A robot's fixed head, about 2 kg, needs a connector between neck and head frame. The neck is a steel tube, 30 mm outside with a 2 mm wall; its upper end is the datum. A 6.6 mm hole in the tube's back wall, 14 mm below that end, marks straight ahead. The head frame is a 2 mm aluminium sheet that lies 8 mm above the tube's end, with a 24 mm middle hole and four 4.5 mm holes on a 30 mm square.

Leads with plugs up to 16 mm across their corners run up through the tube into the head. The head must face forward without play, yet come off for repair. The connector can be reached from the back and one side while the head's shells are off. 120 a year.

Facing forward without play takes two different screws. One M6 set screw from the back enters the tube's hole, so the head can neither turn far nor lift off. A second, at a right angle to it, presses the tube against the bore and takes up the 0.2 mm of clearance. Both come loose with one key.

The hub is turned from 6061 aluminium, 56 mm across and 32 mm high. Its socket is 24 mm deep and bored 30.2 mm; the tube's end stops on a step, which sets the head's height. Above the step a 24 mm hole lets the plugs through.

Four M4 threads in the top, 10 mm deep, hold the frame. They lie 21 mm from the axis, which leaves about 4 mm of metal toward the socket and almost 5 mm toward the outside. The walls beside the socket are 12.9 mm thick and give the set screws a long thread.

The part in CadQuery (millimetres):

```python
"""Head hub. Sits on the neck tube. One set screw enters the tube's hole, the other clamps it.

z = 0 is the hub's underside, 24 below the tube's upper end; +y is the back.
"""

import cadquery as cq

WAY = 24
NECK_TUBE = 30
HEAD_HUB = (56, 32)
HUB_SOCKET = 24
HUB_SCREW = 15
SET_SCREW_UP = 10
PITCH = {3: 0.5, 4: 0.7, 5: 0.8, 6: 1, 8: 1.25}
TAP_DRILL = {3: 2.5, 4: 3.3, 5: 4.2, 6: 5, 8: 6.8}


def tapped(places, size, depth):
    """A blind thread down from the current places, drilled three pitches deeper."""
    return places.cboreHole(TAP_DRILL[size], size, depth, depth + 3 * PITCH[size])


def turned(*points):
    """A solid of revolution about z from (diameter, z) points."""
    return (
        cq.Workplane("XZ")
        .polyline([(d / 2, z) for d, z in points])
        .close()
        .revolve(360, (0, 0), (0, 1))
    )


HEAD_HUB_BORE, HEAD_HUB_THREAD = NECK_TUBE + 0.2, 10

d, h = HEAD_HUB
part = turned((HEAD_HUB_BORE + 2, 0), (d - 1, 0), (d, 0.5), (d, h), (WAY, h), (WAY, HUB_SOCKET), (HEAD_HUB_BORE, HUB_SOCKET), (HEAD_HUB_BORE, 1))
part = tapped(
    part.faces(">Z").workplane(origin=(0, 0, h)).rarray(2 * HUB_SCREW, 2 * HUB_SCREW, 2, 2),
    4,
    HEAD_HUB_THREAD,
)
part = part.cut(cq.Workplane("XZ", origin=(0, 0, SET_SCREW_UP)).circle(6 / 2).extrude(-d))
part = part.cut(cq.Workplane("YZ", origin=(0, 0, SET_SCREW_UP)).circle(6 / 2).extrude(d))

result = part
```
